Right half of a small drone's body, split on the vertical centre plane. Positions are from the nose tip (x) and body axis (z), in mm.
- Runs from x 62 to 733 and stays inside a 124 bore.
- Nose ring, 112.8 diameter: M3 screws at x 76, 20° and 140° from the belly.
- Two crossbars, 10 thick, 16 high and 88.8 long, bonded at x 139 and 308, z 6.5. The front one pulls aft with 390 N.
- An 88 wide wing panel at z 42 to 47 turns out 90° about x 250 and slides 80 forward. The left wing's panel, z 36.5 to 41.5, folds in under it.
- Two battery packs, 215 × 34 × 54, enter from the tail, and after them the equipment tray, x 535 to 733.
- Fin pivot at x 709, z 17; its M3 screws at x 723.6, z −3 and −14. Its coil spring, 16.2 across, and two 2 mm air hoses, which swing 90° at 21.5 from the pivot, pass through the side.
- Hatch 72 × 38 at x 624, z 5; plug 16 × 8.5 at x 572, z −17.
- Belly well, x 406 to 592, 8 each side of centre.
- Screwdriver access at x 299, z −6 and −25, and x 277, z 14.
- Infrared thermometer's window, 12.7 diameter, in the belly at x 106.5, 14 right of centre.
- Cable grommet for an 18 hole, in the front bulkhead on the centre plane, z −41.
- Reed switch, 15 × 4 × 4, upright at the side wall, x 257, z −15.5.
- Rain; 200 a year.

So many neighbours need seats inside that I want the frames and the skin in one piece. I mould it in PC-ABS and accept a dear mould for 200 a year. The skin is 2.4 mm thick and the hood over the wing pivot 2 mm.

The half is drawn sideways, so its walls lean 0.6°. Bulkheads, deck and crossbar sockets meet the skin in 1.2 mm coves. Each socket has 1.6 mm walls and leaves 0.1 mm for adhesive round the bar; a rib stops the front bar's end, and the skin the rear one's. Thin ribs, 1.3 mm, guide the packs.

The wing slot is open at the side and rear, so the panel can swing and slide. Along the seam, tongues about 1 mm thick reach under the other half and give the adhesive a lap. The nose ring's screw holes, the thermometer's 13 mm window hole, 5 mm screwdriver holes and two 4 mm belly drains are drilled after moulding. The drains sit at both ends of the room behind the rear crossbar, where water would collect.

The part in CadQuery (millimetres):

```python
"""Right shell. Half of the fuselage."""

import math
import cadquery as cq

GLUE = 0.1
CLEAR = {2: 2.4, 2.5: 2.9, 3: 3.4, 4: 4.5}
SINK_D = 6.8  # countersink for ISO 10642 M3
NOSE_R, RIM_X, TAIL_X, WALL = 59, 62, 733, 2.4
HALF_W, CROWN_Z, BELLY_Z, EDGE_R, ROOF_SLOPE = 47, 35.5, 34, 4, 7
DRAFT, SEAM_LEAN = 0.6, 1  # the shells are drawn from their moulds along y
SHUT_LEAN, COVE_R = 3, WALL / 2  # where a mould's halves shut on each other; at the roots of bulkheads, deck and sockets
BELLY_BLEND, SIDE_BLEND = (165, 240), (180, 285)  # where the round forebody becomes flat-sided
SLOT_X, BAY_END, DECK_Z, BAY_HALF = 119, 316, 34, 38.5
HOOD_WALL, HOOD_BASE, HOOD_END = 2, 38, 322
HOOD_EDGE = (34, 48.5)  # y and z; the right wing lies on top, so its slot is higher
HOOD_ROWS = [(130, 43.2, 57.6), (150, 44.2, 58.4), (170, 45.2, 59.4), (195, 46.2, 60.5), (220, 47.5, 61.1), (245, 48.5, 60.8), (270, 50, 59.2), (295, 53.5, 56.2), (HOOD_END + 2, 62, 51)]  # x, half width, crown
RIB_T, RIB_XS, RIB_Y, RIB_Z, LOOM_GAP, LOOM_HOLE = 1.3, (350, 440, 530, 610, 680), 12.5, 27.8, 9, (-41, 18)  # inside the shells
DRAIN_D, DRAIN_X, DRAINS = 4, 160, [(330, 7), (690, 7)]  # under the wing bay, and at both ends of the room behind it
LAP_W, LAPS = 3, [(330, TAIL_X - 2, CROWN_Z), (262, 400, -BELLY_Z), (598, TAIL_X - 2, -BELLY_Z)]  # stepped seam: from, to, skin
HATCH = (72, 38)
HATCH_AT = (624, 5)
HATCH_GAP = 0.4
KEYHOLE_D = 5
RING_SCREW_X = 76
RING_SCREWS = (20, 140)  # from the belly toward the right; their heads are bedded in sealant
THERMOMETER_AT = (106.5, 14)
THERMOMETER_WINDOW = 13
FRONT_X = 250
FRONT_Z = 36.5
BARREL_R = 16
SLEEVE_DISC_Z, SHAFT_DISC_Z = -42.5, -61.5  # middle planes
SPRING_Z = (SLEEVE_DISC_Z + SHAFT_DISC_Z) / 2
BLOCK_X = (22.5, 47.5)
LOCK_GRIP = 50.9
TRAVEL = 80
ROD_Z = -30
SLIDER_X = (17, 46)
BUFFER_T = 7
BRIDGE_T = 10
BRIDGE_H = 16
BRIDGE_HALF = 44.4
SOCKET_Y = 37.5
SOCKET_WALL = 1.6
STOP_L = 10
BRIDGE_XS = (FRONT_X - BARREL_R - TRAVEL - STOP_L - BRIDGE_T / 2, FRONT_X + SLIDER_X[1] + BUFFER_T + BRIDGE_T / 2)
BRIDGE_Z = FRONT_Z + ROD_Z
TOOTH_X = (30, 38)
KEYWAY_X = TOOTH_X[0] - 3
KEYWAY_DEPTH = 2
REED, REED_AT = (4, 4, 15), (FRONT_X + 7, 40, FRONT_Z + SPRING_Z)
FIN_X = 709
FIN_Z = 17
FIN_Y = 47.3
FIN_CURL = (1.2, 7.5, 1.55, 8.25, 10)
FIN_SCREWS = [(14.6, -20), (14.6, -31)]
DUCT_EXIT = (-21.4, -2)
SWING_W = 6.5
WELL_X = (406, 592)
WELL_HALF = 8
ARMING_X = 572
ARMING_Z = -17


def sin(degrees):
    return math.sin(math.radians(degrees))


def cos(degrees):
    return math.cos(math.radians(degrees))


def span(x, y, z):
    """A box between the limits given for each axis."""
    sizes = [abs(b - a) for a, b in (x, y, z)]
    return cq.Workplane(origin=(min(x), min(y), min(z))).box(*sizes, centered=False)


def sunk(depth):
    """The room of a countersunk M3 clearance hole that goes down from z = 0."""
    profile = [(0, 1), (SINK_D / 2, 1), (SINK_D / 2, 0), (CLEAR[3] / 2, (CLEAR[3] - SINK_D) / 2), (CLEAR[3] / 2, -depth), (0, -depth)]
    return cq.Workplane("XZ").polyline(profile).close().revolve(360, (0, 0, 0), (0, 1, 0))


def square_corner(half, crown, slope=ROOF_SLOPE, r=EDGE_R):
    """Height at the seam, then (y, z, lean of the normal) at both ends of the edge radius."""
    y = half - r + r * sin(slope)
    z = crown - y * math.tan(math.radians((slope + SEAM_LEAN) / 2))
    return crown, y, z, slope, half, z - r * cos(slope), 90


ROUND_CORNER = (NOSE_R, NOSE_R * sin(40), NOSE_R * cos(40), 40, NOSE_R * sin(66), NOSE_R * cos(66), 66)
ROOF_CORNER, BELLY_CORNER = square_corner(HALF_W, CROWN_Z), square_corner(HALF_W, BELLY_Z)


def arcs(x, knots, inset):
    """Tangent arcs through (y, z, lean of the normal), moved in by the inset."""
    places = [(cq.Vector(x, max(y - inset * sin(a), 0), z - inset * cos(a)), cq.Vector(0, cos(a), -sin(a)), a) for y, z, a in knots]
    edges = []
    for (p, u, a), (q, v, b) in zip(places, places[1:]):
        handle = (q - p).Length / 3 / cos((b - a) / 4) ** 2
        edges.append(cq.Edge.makeBezier([p, p + u * handle, q - v * handle, q]))
    return edges


def section(x, upper, lower, inset):
    """A cross-section of roof, edge, side, edge and belly, closed along the seam."""
    knots = [(0, upper[0], SEAM_LEAN), upper[1:4], upper[4:], (lower[4], -lower[5], 180 - lower[6]), (lower[1], -lower[2], 180 - lower[3]), (0, -lower[0], 180 - SEAM_LEAN)]
    edges = arcs(x, knots, inset)
    return cq.Wire.assembleEdges(edges + [cq.Edge.makeLine(edges[-1].endPoint(), edges[0].startPoint())])


def blended(x, limits, corner):
    t = min(max((x - limits[0]) / (limits[1] - limits[0]), 0), 1)
    return [a + (b - a) * t * t * (3 - 2 * t) for a, b in zip(ROUND_CORNER, corner)]


def body_skin(inset):
    start, end = RIM_X - 2 - inset, TAIL_X + 2 + inset
    stations = [start + (end - start) * k / 48 for k in range(49)]
    wires = [section(x, blended(x, SIDE_BLEND, ROOF_CORNER), blended(x, BELLY_BLEND, BELLY_CORNER), inset) for x in stations]
    return cq.Workplane(obj=cq.Solid.makeLoft(wires))


def hood_skin(inset):
    """It rises out of the round forebody and roofs the wing pivot."""
    wires = []
    for x, half, crown in HOOD_ROWS:
        lean = 2 * math.degrees(math.atan2(crown - HOOD_BASE, half)) - SEAM_LEAN
        roof, = arcs(x + inset / 2, [(0, crown, SEAM_LEAN), (half, HOOD_BASE, lean)], inset)
        foot = cq.Vector(x + inset / 2, 0, roof.endPoint().z)
        wires.append(cq.Wire.assembleEdges([roof, cq.Edge.makeLine(roof.endPoint(), foot), cq.Edge.makeLine(foot, roof.startPoint())]))
    return cq.Workplane(obj=cq.Solid.makeLoft(wires))


def drafted(x, y, z, grows=1, true_at=None):
    """A box on one side of the seam that grows outward by the draft, or shrinks; it has its sizes at true_at, or at its inner end."""
    wires = []
    for level in y:
        g = grows * (level - (y[0] if true_at is None else true_at)) * math.tan(math.radians(DRAFT))
        corners = [(x[0] - g, z[0] - g), (x[1] + g, z[0] - g), (x[1] + g, z[1] + g), (x[0] - g, z[1] + g)]
        wires.append(cq.Wire.makePolygon([cq.Vector(a, level, b) for a, b in corners], close=True))
    return cq.Workplane(obj=cq.Solid.makeLoft(wires, True))


def ring_screw(angle):
    way = cq.Vector(0, sin(angle), -cos(angle))
    return cq.Location(cq.Plane(origin=cq.Vector(RING_SCREW_X, 0, 0) + way * NOSE_R, xDir=(1, 0, 0), normal=way))


FIN_PLACE = cq.Plane(origin=(FIN_X, FIN_Y, FIN_Z), xDir=(1, 0, 0), normal=(0, 1, 0))
LOCK_ZS = (SLEEVE_DISC_Z, SHAFT_DISC_Z)
KEY_X = (BLOCK_X[1] + LOCK_GRIP) / 2
FRONT_KEYHOLES = [*[(FRONT_X + KEY_X, FRONT_Z + z) for z in LOCK_ZS], (FRONT_X + KEYWAY_X, BRIDGE_Z + BRIDGE_H / 2 - KEYWAY_DEPTH / 4)]


def spring_pocket(curl, depth):
    """Room for a coil, and the groove that takes the leg which leaves it on +x."""
    wire, radius, _, _, leg = curl
    groove = cq.Workplane(FIN_PLACE).moveTo(radius, leg / 2).rect(wire + 0.3, leg + 1).extrude(-depth)
    return cq.Workplane(FIN_PLACE).circle(radius + wire / 2 + 0.6).extrude(-depth).union(groove)


def swing_slot(depth):
    """Room for a fin's hoses through the quarter turn that it folds."""
    x, y = DUCT_EXIT
    start = math.degrees(math.atan2(-y, x))
    inner, outer = math.hypot(x, y) - SWING_W / 2, math.hypot(x, y) + SWING_W / 2

    def at(r, a):
        return r * cos(start - a), r * sin(start - a)

    return (
        cq.Workplane(FIN_PLACE)
        .moveTo(*at(inner, 0))
        .threePointArc(at(inner, 45), at(inner, 90))
        .tangentArcPoint(at(outer, 90), relative=False)
        .threePointArc(at(outer, 45), at(outer, 0))
        .tangentArcPoint(at(inner, 0), relative=False)
        .close()
        .extrude(-depth)
    )


def rounded_opening(x, z, width, height, r, depth):
    """A round-cornered opening in the flat side."""
    return cq.Workplane(FIN_PLACE).moveTo(x - FIN_X, FIN_Z - z).rect(width, height).extrude(-depth).edges("|Y").fillet(r)


def wing_slot():
    """It runs out behind the hood. Under the hood its floor and ceiling close in toward the seam."""
    draft, lean, (edge_y, edge_z) = math.tan(math.radians(DRAFT)), math.tan(math.radians(SHUT_LEAN)), HOOD_EDGE
    wires = []
    for y, slope in ((-1, lean), (BAY_HALF, 0), (70, draft)):
        front, back, floor, ceiling = SLOT_X + (BAY_HALF - y) * draft, HOOD_END + 5, DECK_Z + (BAY_HALF - y) * slope, edge_z + (y - edge_y) * lean
        corners = [(front, floor), (back, floor), (back, ceiling), (front, ceiling)]
        wires.append(cq.Wire.makePolygon([cq.Vector(x, y, z) for x, z in corners], close=True))
    return cq.Workplane(obj=cq.Solid.makeLoft(wires, True).clean())


def shell_outside():
    """All that the mould's cavity forms: the skin with the wing slot and the holes in its side."""
    across, depth = (-1, 70), WALL + 0.6
    screws = cq.Workplane(FIN_PLACE).pushPoints([(x, -y) for x, y in FIN_SCREWS]).circle(CLEAR[3] / 2).extrude(-depth)
    return (
        body_skin(0)
        .union(hood_skin(0).intersect(drafted((RIM_X, HOOD_END), across, (HOOD_BASE + 2, 80), -1, 0)))
        .intersect(drafted((RIM_X, TAIL_X), across, (-80, 80), -1, 0))
        .cut(wing_slot())
        .cut(spring_pocket(FIN_CURL, depth))
        .cut(screws)
        .cut(swing_slot(depth))
        .cut(rounded_opening(ARMING_X, ARMING_Z, 17.4, 9.8, 1, depth))  # arming plug
        .cut(rounded_opening(*HATCH_AT, HATCH[0] + 2 * HATCH_GAP, HATCH[1] + 2 * HATCH_GAP, 6 + HATCH_GAP, depth))
    )


def wall_roots(room, skin):
    """The edges along which the bulkheads, the deck's underside and the outsides of the sockets meet the skin."""
    surface = skin.val().Shells()[0]
    levels = (DECK_Z - WALL, *(BRIDGE_Z + way * (BRIDGE_H / 2 + GLUE + SOCKET_WALL) for way in (-1, 1)))

    def is_root(e):
        p, middle, q = (e.positionAt(t) for t in (0, 0.5, 1))
        across = abs(p.x - q.x) < 1 and SLOT_X - WALL < middle.x < BAY_END + 1
        level = any(abs(p.z - z) < 0.3 and abs(q.z - z) < 0.3 for z in levels)
        if not (across or level) or abs(middle.y) <= 1:
            return False
        in_socket = abs(middle.z - BRIDGE_Z) < BRIDGE_H / 2 + 2 * GLUE and any(abs(middle.x - x) < BRIDGE_T / 2 + 2 * GLUE for x in BRIDGE_XS)
        return not in_socket and surface.distance(cq.Vertex.makeVertex(*middle.toTuple())) < 0.01

    return room.edges().filter(is_root)


def shell_room():
    """All that the mould's core forms: the room, less bulkheads, deck, ribs and sockets. It runs on past the shell's openings.."""
    high, bay, skin = (-70, 70), (SLOT_X + 2.6, BAY_END - 1.9), body_skin(WALL)
    loom_hole = cq.Workplane("YZ", origin=(0, 0, LOOM_HOLE[0])).circle(LOOM_HOLE[1] / 2).extrude(TAIL_X)
    room = (
        skin.union(hood_skin(HOOD_WALL))
        .union(drafted((bay[0] - 1, bay[1]), (0, BAY_HALF), (20, DECK_Z + 3), -1, BAY_HALF))  # mouth of the wing bay
        .cut(drafted((SLOT_X, BAY_END - 1), (BAY_HALF, 70), (DECK_Z - WALL, DECK_Z + 4)))  # deck
        .cut(drafted((SLOT_X - 0.6, bay[0] - 1.2), (-1, 70), high).cut(loom_hole))
        .cut(drafted((bay[1], BAY_END - 0.2), (LOOM_GAP, 70), (-70, DECK_Z + 3)))
    )

    def half(x, play):
        return (x - BRIDGE_T / 2 - play, x + BRIDGE_T / 2 + play), (BRIDGE_Z - BRIDGE_H / 2 - play, BRIDGE_Z + BRIDGE_H / 2 + play)

    for x in BRIDGE_XS:  # sockets of the crossbars; a rib stops the front bar's end, the skin the rear one's
        (xs, zs), (outer_xs, outer_zs) = half(x, GLUE), half(x, GLUE + SOCKET_WALL)
        room = room.cut(drafted(outer_xs, (SOCKET_Y, 70), outer_zs).cut(drafted(xs, (SOCKET_Y - 1, 71), zs, -1, BRIDGE_HALF)))
        room = room.cut(drafted(outer_xs, (BRIDGE_HALF + 0.3, 70), (BRIDGE_Z - RIB_T / 2, BRIDGE_Z + RIB_T / 2)))
    room = wall_roots(room, skin).fillet(COVE_R)
    for x in RIB_XS:  # the packs and the tray slide on these
        for z in ((-50, -RIB_Z - 0.35), (RIB_Z + 0.35, 50)):
            room = room.cut(drafted((x - RIB_T / 2, x + RIB_T / 2), (RIB_Y, 50), z))
    x, y, z = REED_AT
    return (
        room.cut(drafted((x - RIB_T / 2, x + RIB_T / 2), (y + REED[1] / 2, 70), (z - REED[2] / 2, z + REED[2] / 2)))
        .union(drafted((WELL_X[0] - GLUE, WELL_X[1] + GLUE), (0, WELL_HALF + GLUE), (-40, -20), -1, WELL_HALF))
        .union(cq.Workplane(origin=(DRAIN_X, 0, -NOSE_R)).cylinder(4 * WALL, DRAIN_D / 2))
    )


def shell_tongues():
    """The right shell's steps that reach under the left one's."""
    tongues = cq.Workplane()
    for x0, x1, z in LAPS:
        tongues = tongues.add(span((x0, x1), (0, -(LAP_W - 3 * GLUE)), (z - math.copysign(WALL / 2 + GLUE / 2, z), z - math.copysign(WALL - GLUE, z))))
    return tongues


thermometer_window = cq.Workplane(origin=(*THERMOMETER_AT, -45)).circle(THERMOMETER_WINDOW / 2).extrude(-20)
keyholes = cq.Workplane("XZ", origin=(0, HALF_W + 3, 0)).pushPoints(FRONT_KEYHOLES).circle(KEYHOLE_D / 2).extrude(30)
drains = cq.Workplane(origin=(0, 0, -BELLY_Z)).pushPoints(DRAINS).circle(DRAIN_D / 2).extrude(2 * WALL, both=True)

shell = (
    shell_outside()
    .cut(shell_room())
    .union(shell_tongues())
    .cut(thermometer_window)  # the thermometer looks down here
    .cut(keyholes)
    .cut(drains)
)
for a in RING_SCREWS:
    shell = shell.cut(cq.Workplane(obj=sunk(4).val().moved(ring_screw(a))))

result = shell
```
